Each of a quadcopter's four folding arms needs a bracket that ties its hinge to shell and deck. Datum: hinge axis, x outward, z up; mm.

- Arm: 21 wide over its bushes, knuckle radius 6, turns from level to 102° down on a 2.98 pin.
- Latch sector on the arm: radius 15, y 6 to 10; it rises inboard of the axis as the arm folds.
- Deck: underside at z 10; M2.5 × 8 screws through 3 of plate at x 2, y ±13.5.
- Shell: inside radius 54.7 about an axis at x −44; ribs 33.4 apart; M2.5 × 8 screws at y ±13.5, z 0.7, heads seated at x 12.
- Stop pad, 5 × 20 × 1, centred at x 7.3, its lower face at z 6.
- Opening spring: its fixed leg pushes up at x −7, z 7.
- Loads: 178 N on the pad in flight, about 1 kN on opening, estimated. 80 a year.

A block of 6061-T6 is milled into a channel that is open below, so the arm enters from underneath. Chamfers of 0.6 mm on the lower inside edges lead it in.

The channel is 21.5 mm wide, which leaves the arm 0.25 mm a side. The cheeks are 5.75 mm thick. Under the opening blow the pin presses on them with about 1,000 / (2 × 3 × 5.75) = 29 MPa.

The roof runs from z 7 to 10. It backs the stop pad, gives the spring's leg an edge at x −7, and lies flat under the deck. How it stands the blow is to be tested. A notch in it, 8 mm wide, lets the latch sector through.

The front follows the shell's radius. All four screws thread straight into the cheeks. The shell screws' pilot holes end about 1 mm from the pin bore, less the drill's point, so the bore is reamed last.

The part in FreeCAD (millimetres):

```python
"""Clevis."""

import FreeCAD as App
import Part
from FreeCAD import Vector
import math

CORNER_R = 1.7
HINGE_R = 44
PIN_D = 3
PIN_MOUTH = 3.6
LEAD_IN = 0.6
CLEVIS_W, CLEVIS_GAP, CLEVIS_BACK, CLEVIS_R = 33, 21.5, -7, 54.7
CLEVIS_LOW, CLEVIS_ROOF, CLEVIS_TOP = -4, 7, 10
CLEVIS_SCREW_Y, DECK_SCREW_X, SKIN_SCREW_Z, SKIN_SEAT = 13.5, 2, 0.7, 56
DECK_TAP, SKIN_TAP, PILOT_OVER = 5.8, 8.7, 0.7  # thread depths under the deck and under the hull screw's head
NOTCH_X, NOTCH_Y = 1, (4, 12)  # lets the sector through the roof


def fillet_upright(shape, radius):
    return shape.makeFillet(radius, [e for e in shape.Edges if e.BoundBox.ZLength > 1])


def clevis_plan():
    nose = math.sqrt(CLEVIS_R ** 2 - (CLEVIS_W / 2) ** 2) - HINGE_R
    points = [
        Vector(nose, CLEVIS_W / 2, CLEVIS_LOW),
        Vector(CLEVIS_BACK, CLEVIS_W / 2, CLEVIS_LOW),
        Vector(CLEVIS_BACK, -CLEVIS_W / 2, CLEVIS_LOW),
        Vector(nose, -CLEVIS_W / 2, CLEVIS_LOW),
    ]
    edges = [Part.LineSegment(a, b).toShape() for a, b in zip(points, points[1:])]
    edges.append(Part.Arc(points[3], Vector(CLEVIS_R - HINGE_R, 0, CLEVIS_LOW), points[0]).toShape())
    return Part.Face(Part.Wire(edges))


p = fillet_upright(clevis_plan().extrude(Vector(0, 0, CLEVIS_TOP - CLEVIS_LOW)), 1)
p = p.cut(Part.makeBox(40, CLEVIS_GAP, 20, Vector(-20, -CLEVIS_GAP / 2, CLEVIS_ROOF - 20)))
p = p.makeChamfer(LEAD_IN, [
    e for e in p.Edges
    if abs(e.CenterOfMass.z - CLEVIS_LOW) < 0.001 and abs(abs(e.CenterOfMass.y) - CLEVIS_GAP / 2) < 0.001
])

notch = Part.makeBox(16, NOTCH_Y[1] - NOTCH_Y[0], 10, Vector(NOTCH_X - 16, NOTCH_Y[0], CLEVIS_ROOF - 1))
p = p.cut(fillet_upright(notch, CORNER_R))

pin_start, along_pin = Vector(0, -CLEVIS_W / 2, 0), Vector(0, 1, 0)
p = p.cut(Part.makeCylinder(PIN_D / 2, CLEVIS_W, pin_start, along_pin))
p = p.cut(Part.makeCone(PIN_MOUTH / 2, PIN_D / 2, (PIN_MOUTH - PIN_D) / 2, pin_start, along_pin))

for y in (CLEVIS_SCREW_Y, -CLEVIS_SCREW_Y):  # M2.5 for the deck and for the hull
    deck = Vector(DECK_SCREW_X, y, CLEVIS_TOP)
    p = p.cut(Part.makeCylinder(1.25, DECK_TAP, deck, Vector(0, 0, -1)))
    p = p.cut(Part.makeCylinder(1.025, DECK_TAP + PILOT_OVER, deck, Vector(0, 0, -1)))
    skin = Vector(SKIN_SEAT - HINGE_R, y, SKIN_SCREW_Z)
    p = p.cut(Part.makeCylinder(1.25, SKIN_TAP, skin, Vector(-1, 0, 0)))
    p = p.cut(Part.makeCylinder(1.025, SKIN_TAP + PILOT_OVER, skin, Vector(-1, 0, 0)))

result = p.removeSplitter()
Part.show(result)
```
